Two belts, one at each side of an embroidery machine, pull its hoop beam back and forth. This part turns both belt wheels together, so that the beam stays square. All positions are from the machine's centre.

- Ball bearings, bore 10 mm, 6 mm wide, centred 175 mm left and right.
- Belt wheels, bore 10 mm: belts at 217.5 mm, outer hub ends at 231 mm, an M4 set screw 3.5 mm in from each end.
- Driven pulley, bore 10 mm, with two set screws 51.5 mm left, a quarter turn apart. One of them and the belt wheels' two point the same way. Its belt, 41.5 mm left, pulls it up with at least 233 N at full torque.
- Torque up to 4 N m, reversing many times a second; one belt may pull its wheel sideways with 320 N.
- For a belt change it is drawn out to the left, through 14 mm openings and the hubs.
- 200 pieces a year, for dry indoor use.

The bores set 10 mm, and everything must slide off one end, so the shaft is plain, without steps. Hardened ground shafting comes to size for the bearings; it is only cut to 490 mm, faced and chamfered 0.5 mm.

The three set screws that point the same way each stand in a ground flat, 0.5 mm deep and 6 mm long. The flats keep the wheels from creeping under reversals, and keep the screws' burrs below the round, so the shaft still draws out once its bonded bearing fits are freed. The driven pulley's second screw bears on the round, and its mark must be dressed first.

On the bearings at 175 mm alone, the shaft would bend too far for them. One side belt would load it there with 320 N × 42.5 mm = 13.6 N m and tilt it by 13,600 × 350 / (3 × 210,000 × 491) = 0.015 rad, or 0.9°, and a deep-groove ball bearing takes about 0.17°. So the shaft runs on through a second bearing outside each wheel, centred 241 mm left and right, which makes it 490 mm long.

The longer shaft cures nothing without those bearings, so they are asked of the neighbours' designers. The outer wall of each wheel's housing needs a bearing block like the inner one, 46 × 30 × 10 mm, and two M4 holes for it, 17 mm before and behind the shaft. The sheet cap there needs a notch round the block, 35 mm deep from its front edge and 32 mm high, and its lower screw 9 mm farther back. The outer blocks are screwed tight only with the shaft in and the belts slack, so that they line up with it.

The driven pulley's belt, at 233 N, then leaves 10.2 N m at the left inner bearing and tilts the shaft there by 10,200 × 66 / (3 × 210,000 × 491) = 0.0022 rad; with the side belts that makes about 0.13°. The tilt grows with that belt's pull, so its two strands together must be set to pull with no more than 300 N, which gives about 0.16°. At 300 N that belt bends the shaft most under its pulley: 300 N × 133.5 × 216.5 / 350 mm = 24.8 N m, less 11.5 N m that the outer bearings hold back, is 13.3 N m, or 13,300 / 98 = 136 MPa. The side belts add less than 0.4 N m there, at right angles to that. Twist matters for squareness. If the farther wheel took the full 4 N m over 279 mm, the shaft would turn 0.014 rad, which is 0.14 mm at the belt. With the load shared equally, the two sides differ by about 0.03 mm.

The model, in build123d:

```python
"""Cross shaft, along z from its left end, which lies 245 mm left of the machine's centre."""

from math import radians, sin, tan
from build123d import *

UP = (0, 0, 1)
RIGHT = (1, 0, 0)
BACK = (0, 1, 0)
CUT = Mode.SUBTRACT
FLAT, FLAT_L = 0.5, 6  # one set screw of each hub stands in a flat
Y_BELT_X = 217.5
Y_MOTOR_X = -60


def at(point, z=UP, x=None):
    """A place whose z axis points along z."""
    return Location(Plane(origin=point, z_dir=z, x_dir=x or (BACK if abs(tuple(z)[0]) > 0.99 else RIGHT if abs(tuple(z)[0]) < 1e-9 else None)))


def outline(points):
    """A face within straight lines; a third number rounds that corner."""
    corners, runs = [Vector(p[0], p[1]) for p in points], []
    for k, corner in enumerate(corners):
        before, after = (corners[k - 1] - corner).normalized(), (corners[(k + 1) % len(corners)] - corner).normalized()
        r, half = (points[k][2] if len(points[k]) > 2 else 0), radians(before.get_angle(after)) / 2
        runs.append([corner + before * r / tan(half), corner + (before + after).normalized() * (r / sin(half) - r), corner + after * r / tan(half)] if r else [corner])
    edges = []
    for run, following in zip(runs, runs[1:] + runs[:1]):
        if len(run) == 3:
            edges.append(Edge.make_three_point_arc(*run))
        if (following[0] - run[-1]).length > 1e-5:
            edges.append(Edge.make_line(run[-1], following[0]))
    return Face(Wire(edges))


def rectangle(u, v, r=0):
    """A face between the limits u and v, with corners of radius r."""
    return outline([(u[0], v[0], r), (u[1], v[0], r), (u[1], v[1], r), (u[0], v[1], r)])


def both(half):
    return -half, half


def turned(profile, mode=Mode.ADD):
    """Revolves a profile in (radius, z) about z."""
    revolve(Plane.XZ * outline(profile), Axis.Z, mode=mode)


def rod(d, length, edge=0.5):
    turned([(0, 0), (d / 2 - edge, 0), (d / 2, edge), (d / 2, length - edge), (d / 2 - edge, length), (0, length)])


def flats(d, places):
    """On a shaft along z; each place is (the way it looks, the height of its set screw)."""
    for way, z in places:
        extrude(at((way[0] * (d / 2 - FLAT), way[1] * (d / 2 - FLAT), z), way, UP) * rectangle(both(FLAT_L / 2), both(d / 2)), FLAT, dir=way, mode=CUT)


CROSS_SHAFT_L = 2 * (Y_BELT_X + 27.5)  # through a second bearing outside each belt wheel
CROSS_SHAFT_FLATS = [(RIGHT, CROSS_SHAFT_L / 2 + x) for x in (-Y_BELT_X - 10, Y_MOTOR_X + 8.5, Y_BELT_X + 10)]

with BuildPart() as shaft:
    rod(10, CROSS_SHAFT_L)
    flats(10, CROSS_SHAFT_FLATS)

result = shaft.part
```
